A robot's electronics are to sit on one upright panel behind a service door. It is fixed to the flat front of a single post, 40 mm wide.

Datum: the second lowest of the post's six M3 threads, which is the panel's lowest fixing; x sideways, z up.

- Post threads for the panel, M3: z = 0, 240 and 360 mm, at x = 0.
- Computer, 1 kg, fanless, 25 W, 152 × 120 mm: M4 at (±84, 325 ± 45). It covers the post thread at z = 360.
- Circuit board on M3 spacers: (±80, 155 ± 60), (-23, 95), (33, 95).
- Converter, M3: (±32, 45).
- Speaker, M3: (-87, -30) and (-23, -30).
- All units are fitted and removed from the front.
- Plugs are pushed in with up to 50 N, 75 mm from the middle.
- Cables run back past both sides of the panel, and come in to x = ±97. The height is free from z = -160 to 445.
- One per robot, 300 a year.

All units must come off from the front, so every thread belongs to the panel. A 3 mm sheet of aluminium 5052 gives the M3 screws six turns. M4 would get only four, so the computer's four holes are 5.4 mm wide and take pressed-in nuts.

The panel is flat and laser-cut, 184 × 480 mm with 8 mm corners. It reaches 8 mm beyond the computer's outer screws and stays some 5 mm clear of the cables on each side.

The computer covers the top fixing, so all three post screws are countersunk and lie flush.

With a single post in the middle, the sides stand free. A 50 N push at 75 mm gives 3.75 N m; over the 120 mm of height between the board's screws that is about 21 MPa, so no bent edges are needed. Aluminium also spreads part of the fanless computer's heat. The anodised surface needs no paint.

The part in OpenSCAD (millimetres):

```openscad
// Board panel, lying on its back: x sideways, y up from the robot's floor, z to the front. The datum, its lowest fixing, is at y = 470.

$fn = 96;
eps = 0.01;

WALL = 3;
PANEL_SPAN = [92, 400, 880];
PANEL_FIXING = [470, 710, 830];
COMPUTER_Z = 795;
COMPUTER_HOLES = [for (x = [-84, 84], y = [-45, 45]) [x, y]];
BOARD_Z = 625;
BOARD_HOLES = concat([for (x = [-80, 80], y = [-60, 60]) [x, y]], [[-23, -60], [33, 60]]);
CONVERTER_AT = [0, 515];
SPEAKER_AT = [-55, 440];
MODULE_HOLES = [[-32, 0], [32, 0]];
CLEAR = 3.4;   // M3
CLINCH = 5.4;  // an M4 self-clinching nut's hole

COMPUTER_SCREWS = [for (p = COMPUTER_HOLES) p + [0, COMPUTER_Z]];
BOARD_SCREWS = [for (p = BOARD_HOLES) p + [0, BOARD_Z]];
MODULE_SCREWS = [for (at = [CONVERTER_AT, SPEAKER_AT], p = MODULE_HOLES) at + p];

half = PANEL_SPAN[0];
z0 = PANEL_SPAN[1];
z1 = PANEL_SPAN[2];

module drill(places, d) {
    for (p = places)
        translate([p[0], p[1], -eps])
            cylinder(d = d, h = WALL + 2 * eps);
}

// The seat of an ISO 10642 screw.
module countersink(places, d, clear) {
    top = 1.12 * d + 2;
    depth = top - clear / 2;
    drill(places, clear);
    for (p = places)
        translate([p[0], p[1], WALL + 2 - depth])
            cylinder(r1 = clear / 2, r2 = top, h = depth);
}

difference() {
    linear_extrude(WALL)
        translate([0, (z0 + z1) / 2])
            offset(r = 8)
                square([2 * half - 16, z1 - z0 - 16], center = true);
    countersink([for (z = PANEL_FIXING) [0, z]], 3, CLEAR);
    drill(COMPUTER_SCREWS, CLINCH);
    drill(concat(BOARD_SCREWS, MODULE_SCREWS), 3);
}
```
